In a small servo's gear train, this shaft takes torque from a wheel fixed on it and drives the next, slower wheel at 5.3:1. Heights are in mm from the lower bush's thrust face. The two bushes have 2.0 bores with 0.2 lead-ins, are 1.9 long, have 0.5 of free hole behind them, and face each other 6.5 apart. The driven wheel has 53 teeth of module 0.3, shifted in by 0.5 module, lies from 1.5 to 4.8, and is 9.45 from this axis. The wheel that the shaft carries is 1.2 wide, has a plain round 3.18 bore and must sit from 5.1 to 6.3. At stall the shaft passes 0.235 N m and loads the worse bush with about 105 N; it runs in grease at up to 1,275 rpm. We need 2,000 a year.

A ratio of 5.3 against 53 teeth means ten teeth. They are shifted out by 0.5 module, which avoids undercut and keeps the 9.45 centres. The tips are cut back to 3.81 so that they keep some width for hardening.

Pins and teeth are one piece of 16MnCr5, turned, hobbed, case-hardened and ground. A separate pin would need a bore inside a 2.55 root circle. The pins are 1.98, for 0.02 of play. The worse one bends at its shoulder with 105 x 1.15 / 0.76 = 158 MPa. A 0.2 fillet there fits the bush's lead-in.

Above 5.1 the same teeth are ground down to 3.2, which makes a fluted seat 0.02 tight in the wheel's bore. The full teeth below form the shoulder that sets the wheel's height. The thrust shoulders are 6.3 apart, leaving 0.2 of end play.

The model, in OpenSCAD:

```openscad
/*
Second pinion, standing on its lower end, which is z = 0 and lies 2.2 below the lower bush's thrust face.

The height constants count from the rear face of the servo's case; there the thrust face is at 24.5.
*/

$fn = 96;
eps = 0.01;

LEAD_IN = 0.3;
DECK = 24.2;
HIGH_ROOF = 31.3;
PINION_TEETH = 10;
SHIFT = 0.5;  // pinions are shifted out
PRESSURE_ANGLE = 20;
BACKLASH = 0.015;
// in modules; the pinions' tips are shortened to a land of 0.4, which bears the hardening
ROOT_LAND = 0.45;
TIP_CUT = 0.15;
FINE_MODULE = 0.3;
SECOND_WHEEL = [29.6, 30.8];
FINE_STUB = 3.2;
PIN_D = 2;
PIN_PLAY = 0.02;
END_PLAY = 0.1;
PIN_FILLET = 0.2;
FLANGE_THICKNESS = 0.3;
BUSH_DEPTH = 1.6;

DECK_THRUST = DECK + FLANGE_THICKNESS + END_PLAY;
ROOF_THRUST = HIGH_ROOF - FLANGE_THICKNESS - END_PLAY;
FINE_TIP = FINE_MODULE * (PINION_TEETH + 2 + 2 * SHIFT - 2 * TIP_CUT);
FINE_ROOT = FINE_MODULE * (PINION_TEETH - 2.5 + 2 * SHIFT);

foot = DECK - BUSH_DEPTH - LEAD_IN;
top = HIGH_ROOF + BUSH_DEPTH + LEAD_IN;

function polar(r, angle, centre = [0, 0]) = centre + r * [cos(angle), sin(angle)];

function bezier(a, b, c, t) = (1 - t) * (1 - t) * a + 2 * t * (1 - t) * b + t * t * c;

// Half the angle that an involute tooth takes at radius r.
function half_tooth(r) =
    let (
        pitch_r = FINE_MODULE * PINION_TEETH / 2,
        thickness = FINE_MODULE * (PI / 2 + 2 * SHIFT * tan(PRESSURE_ANGLE)) - BACKLASH,
        roll = acos(min(1, pitch_r * cos(PRESSURE_ANGLE) / r))
    )
    (thickness / (2 * pitch_r) + tan(PRESSURE_ANGLE) - tan(roll)) * 180 / PI - PRESSURE_ANGLE + roll;

// Spur teeth, the first on +x; beyond runs them on past the tip circle.
module gear_outline(beyond = 0) {
    root = FINE_ROOT / 2;
    tip = FINE_TIP / 2 + beyond;
    form = max(root + 0.6 * FINE_MODULE, FINE_MODULE * PINION_TEETH / 2 * cos(PRESSURE_ANGLE));
    foot_angle = half_tooth(form);
    toe = (180 - ROOT_LAND * 180 / PI) / PINION_TEETH;
    steps = 12;

    // one side of a tooth, from the root to the tip
    side = [
        for (k = [0 : steps - 1])
            bezier(polar(root, toe), polar(root + FINE_MODULE / 10, foot_angle), polar(form, foot_angle), k / steps),
        for (k = [0 : steps])
            let (r = form + (tip - form) * k / steps) polar(r, half_tooth(r))
    ];

    circle(root);
    for (i = [0 : PINION_TEETH - 1])
        rotate(i * 360 / PINION_TEETH)
            polygon([
                [root - FINE_MODULE, 0],
                for (p = side) [p.x, -p.y],
                for (k = [len(side) - 1 : -1 : 0]) side[k]
            ]);
}

// A turned shaft standing on its lower end, with both ends chamfered and the pins' roots filleted.
module stepped() {
    pin_r = (PIN_D - PIN_PLAY) / 2;
    lower_root = DECK_THRUST - foot;
    wheel_seat = SECOND_WHEEL[0] - foot;
    upper_root = ROOF_THRUST - foot;
    height = top - foot;

    rotate_extrude()
        polygon([
            [0, 0],
            [pin_r - LEAD_IN, 0],
            [pin_r, LEAD_IN],
            for (a = [180 : -7.5 : 90])
                polar(PIN_FILLET, a, [pin_r + PIN_FILLET, lower_root - PIN_FILLET]),
            [FINE_TIP / 2, lower_root],
            [FINE_TIP / 2, wheel_seat],
            [FINE_STUB / 2, wheel_seat],
            [FINE_STUB / 2, upper_root],
            for (a = [270 : -7.5 : 180])
                polar(PIN_FILLET, a, [pin_r + PIN_FILLET, upper_root + PIN_FILLET]),
            [pin_r, height - LEAD_IN],
            [pin_r - LEAD_IN, height],
            [0, height]
        ]);
}

intersection() {
    stepped();
    translate([0, 0, -eps])
        linear_extrude(top - foot + 2 * eps)
            gear_outline(BACKLASH);
}
```
